A wall-walking robot has two three-footed frames that take turns holding on. This is the outer one; it turns on a central hub. Datum: hub axis, x right, y up, z = 0 the face toward the wall.
- Feet at radius 375 mm, at 30, 150 and 270 degrees. Each hangs on a post, 20 x 70 mm, that meets z = 0 at radius 353 mm, with M6 threads 20 mm and 4 mm dowels 8 mm to each side of the radius.
- A hub below and a cap above, each with a 34 mm spigot 5 mm long, joined by eight M4 screws on a 45 mm circle, the first on x.
- An M5 steering pin at (106.1, 46.2), loaded with 188 N in the plane.
- Any foot may pull with 375 N along z.
- A 1 kg plate lies on each arm at radius 253 mm; 3.6 mm ties pass 13 mm beside the arm's centre line.
- Wet surroundings, low mass, two a year.

Three feet on long arms call for stiffness at low mass, in one flat piece. I mill it from 15.88 mm plate in 6061-T6 and anodise it.

The arms are 70 mm wide, like the posts, and end at radius 363 mm. Five staggered rows of 9.5 mm slots lighten each one, and the ties pass through the rows at 13 mm. Where all five rows are cut, 22.5 mm of width remains. A pull of 375 N acts there with a lever of 299 mm and gives about 120 MPa, against a yield of some 275 MPa. Fillets of radius 90 mm widen the arms toward the hub, where the moment is highest.

One 34 mm bore goes right through, so hub and cap centre on the same surface. The M6 screws enter from the far side, and counterbores sink their heads. Dowel holes set each post's position, which clearance holes alone would not.

CAD program (build123d, mm):

```python
"""Outer frame."""

import math
from functools import cache
from build123d import *

DOWN = (Align.CENTER, Align.CENTER, Align.MAX)
CLEAR = {3: 3.4, 4: 4.5, 5: 5.5, 6: 6.6, 22: 22.3}  # clearance holes, ISO 273, except the close one for 22, which is not used here
SINK = {4: (8, 4.4), 6: (11, 6.5)}  # counterbores for ISO 4762: diameter, depth
LEAD_IN = 0.3


def polar(radius, angle):
    return radius * math.cos(math.radians(angle)), radius * math.sin(math.radians(angle))


def turned(point, angle):
    c, s = polar(1, angle)
    return point[0] * c - point[1] * s, point[0] * s + point[1] * c


OUTER_ARMS = (30, 150, 270)
PLATE = 15.88
ARM_W = 70
ARM_L = 363
TIP_R = 2
CROTCH_R = 90
SLOT_W, SLOT_ROW, SLOT_L, SLOT_GAP, SLOT_FROM, SLOT_TO, SLOT_KEEP = 9.5, 13, 58, 6, 71, 324, 8
OUTER_SLOT_FROM = 42
POST_T = 20
POST_R = ARM_L - POST_T / 2
POST_SCREW_Y = 20
POST_DOWEL_Y = 8
DOWEL_D = 4
RING_SCREWS, HUB_SCREWS = ([polar(pcd / 2, 45 * i) for i in range(8)] for pcd in (83, 45))
PIVOT_SEAT_D = 34
LEVER_PIN = turned((115, -13), OUTER_ARMS[0])


def bore(d, depth):
    Cylinder(d / 2, depth, align=DOWN, mode=Mode.SUBTRACT)


def seat(d, depth, lead_in=LEAD_IN):
    """A bore that takes another piece."""
    bore(d, depth)
    Cone(d / 2, d / 2 + lead_in, lead_in, align=DOWN, mode=Mode.SUBTRACT)


def counterbored(d, depth):
    bore(CLEAR[d], depth)
    bore(*SINK[d])


def on_arms(angles, points):
    return [turned(point, angle) for angle in angles for point in points]


def arm_slots(angles, start, holes):
    """Five staggered rows in each arm, as (end, end); a slot stops short of any hole in its way."""
    slots, pitch = [], SLOT_L + SLOT_GAP
    for angle in angles:
        for row in range(-2, 3):
            y, spans = row * SLOT_ROW, []
            for i in range(5):
                near = SLOT_FROM + pitch * (i - row % 2 / 2)
                spans.append((max(near, start), min(near + SLOT_L, SLOT_TO)))
            for x0, y0 in (turned(hole, -angle) for hole in holes):
                if abs(y0 - y) < SLOT_W:
                    spans = [part for a, b in spans for part in ((a, min(b, x0 - SLOT_KEEP)), (max(a, x0 + SLOT_KEEP), b))]
            slots += [(turned((a + SLOT_W / 2, y), angle), turned((b - SLOT_W / 2, y), angle)) for a, b in spans if b - a > 2 * SLOT_W]
    return slots


def slot_pattern(slots):
    with BuildSketch() as pattern:
        for a, b in slots:
            SlotCenterPoint(((a[0] + b[0]) / 2, (a[1] + b[1]) / 2), b, SLOT_W)
    return pattern.sketch


TIP_SCREWS, TIP_DOWELS = ([(POST_R, -y), (POST_R, y)] for y in (POST_SCREW_Y, POST_DOWEL_Y))
OUTER_SLOTS = arm_slots(OUTER_ARMS, OUTER_SLOT_FROM, [LEVER_PIN])


def outer_outline():
    with BuildSketch() as outline:
        with PolarLocations(ARM_L / 2, 3, OUTER_ARMS[0]):
            Rectangle(ARM_L, ARM_W)
        fillet([v for v in outline.vertices() if v.center().length < ARM_W], CROTCH_R)
        fillet([v for v in outline.vertices() if v.center().length > ARM_L], TIP_R)
    return outline.sketch


@cache
def make_outer_frame():
    with BuildPart() as frame:
        extrude(outer_outline(), PLATE)
        extrude(slot_pattern(OUTER_SLOTS), PLATE, dir=(0, 0, 1), mode=Mode.SUBTRACT)
        with Locations(*[(x, y, PLATE) for x, y in on_arms(OUTER_ARMS, TIP_SCREWS)]):
            counterbored(6, PLATE)
        for d, points in ((DOWEL_D, on_arms(OUTER_ARMS, TIP_DOWELS)), (CLEAR[4], HUB_SCREWS), (CLEAR[5], [LEVER_PIN])):
            with Locations(*points):
                Hole(d / 2, PLATE)
        with Locations((0, 0, PLATE)):
            seat(PIVOT_SEAT_D, PLATE)
    return frame.part


result = make_outer_frame()
```
